A child wakes a toy robot by touching a coloured pad on its forehead. The pad covers a sensing foil and must not come out or fall in.

Datum: head centre, y rearward, z up; mm.

- Opening in the front shell: from the seam at y 0, 47 wide, to y −34.5, 29.8 wide, with corners of 2.5. The shell is 2.4 thick. Its outside is an oval with half axes 75.5, 55.5 and 64.5 (up), power 2.4.
- The rear shell closes the opening at y 0.
- Ledges in the shells at x ±8 can carry the pad 3.9 under the skin, at y −37 and y 2.5.
- Foil: 22 × 18 × 0.2, stuck underneath at the middle of the opening. It senses a finger through at most 2.5 of plastic.
- A thumb presses with 50 N.
- Pieces a year: 60,000.

The pad must insulate, take a thumb's push and show its colour for years, so it is blue ABS, injection moulded. The colour goes right through.

Its top follows the head's curve and stands 1.4 proud, with edges rounded by 0.9, so that a finger finds it. Underneath it is hollowed to leave a 2.0 skin over the foil, inside the sensing limit.

A flange, 1.4 thick, runs 2.5 beyond the opening on every side. It lies under the shell, so the pad cannot be picked out, and its rear edge reaches under the rear shell, so closing the head traps it without screws. Pushed in the middle, the flange rests on the four ledges: 50 / 4 = 12.5 N each.

The mould parts and is gated at the flange, where the mark is hidden.

CAD program (CadQuery, mm):

```python
"""Forehead pad."""

import math
import cadquery as cq

WALL = 2.4  # shells
DRAFT = 0.6
HEAD = (75.5, 55.5, 64.5, 62, 2.4, 2.5)
PAD_FRONT, PAD_REAR, PAD_LONG, PAD_HIGH, PAD_CORNER, PAD_EDGE = 14.9, 23.5, 34.5, 1.4, 2.5, 0.9  # half widths in front and at the seam, length, height above the head, corner radius, edge radius
PAD_FLANGE = 2.5
PAD_BACK = 3.9


def quarter(half, high, full, steps=10, last=88):
    """Points on a superellipse, from its widest line to just short of its pole."""
    turns = [math.radians(last * k / steps) for k in range(steps + 1)]
    reach = [(math.cos(t) ** full + math.sin(t) ** full) ** (-1 / full) for t in turns]
    return [(half * r * math.cos(t), high * r * math.sin(t)) for r, t in zip(reach, turns)]


def oval_line(size, grow):
    half, _, up, down, full_up, full_down = size
    return [(r, -z) for r, z in quarter(half + grow, down + grow, full_down)[:0:-1]] + quarter(half + grow, up + grow, full_up)


def loop(points, step):
    """A closed smooth line that starts on the plane of symmetry, along +x."""
    edge = cq.Edge.makeSpline(
        [*points, points[0]],
        tangents=[cq.Vector(step, 0, 0)] * 2,
        parameters=list(range(len(points) + 1)),
        scale=False,
    )
    return cq.Wire.assembleEdges([edge])


def stacked(line, ratio, count=20):
    """A loft through level ellipses, one at each (half width, z) of a line; ratio is their depth over their width."""
    turns = [2 * math.pi * k / count for k in range(count)]
    return cq.Solid.makeLoft([loop([cq.Vector(r * math.sin(t), ratio * r * math.cos(t), z) for t in turns], 2 * math.pi * r / count) for r, z in line])


def oval(size, grow=0):
    """The smooth body of the head, made larger all round by grow."""
    return cq.Workplane(obj=stacked(oval_line(size, grow), (size[1] + grow) / (size[0] + grow)))


def pad_prism(grow, behind=2, draft=0):
    """The forehead pad's outline, standing up through the head."""
    slant = (PAD_REAR - PAD_FRONT) / PAD_LONG
    rear, front = PAD_REAR + grow + slant * behind, PAD_FRONT + grow * (1 - slant)
    outline = (
        cq.Sketch()
        .polygon([(rear, behind), (-rear, behind), (-front, -PAD_LONG - grow), (front, -PAD_LONG - grow), (rear, behind)])
        .vertices("<Y")
        .fillet(max(PAD_CORNER + grow, 1))
    )
    return cq.Workplane("XY", origin=(0, 0, 40)).placeSketch(outline).extrude(30, taper=draft)


pad = oval(HEAD, PAD_HIGH).intersect(pad_prism(0, -0.05, DRAFT))
top = max(pad.faces("%BSPLINE").vals(), key=lambda f: f.Area())
pad = pad.newObject(top.Edges()).fillet(PAD_EDGE)
pad = pad.union(oval(HEAD, -WALL - 0.1).intersect(pad_prism(PAD_FLANGE, PAD_FLANGE)))
pad = pad.cut(oval(HEAD, PAD_HIGH - 2).intersect(pad_prism(-1.7, -1.8, DRAFT)))
pad = pad.cut(oval(HEAD, -PAD_BACK))

result = pad
```
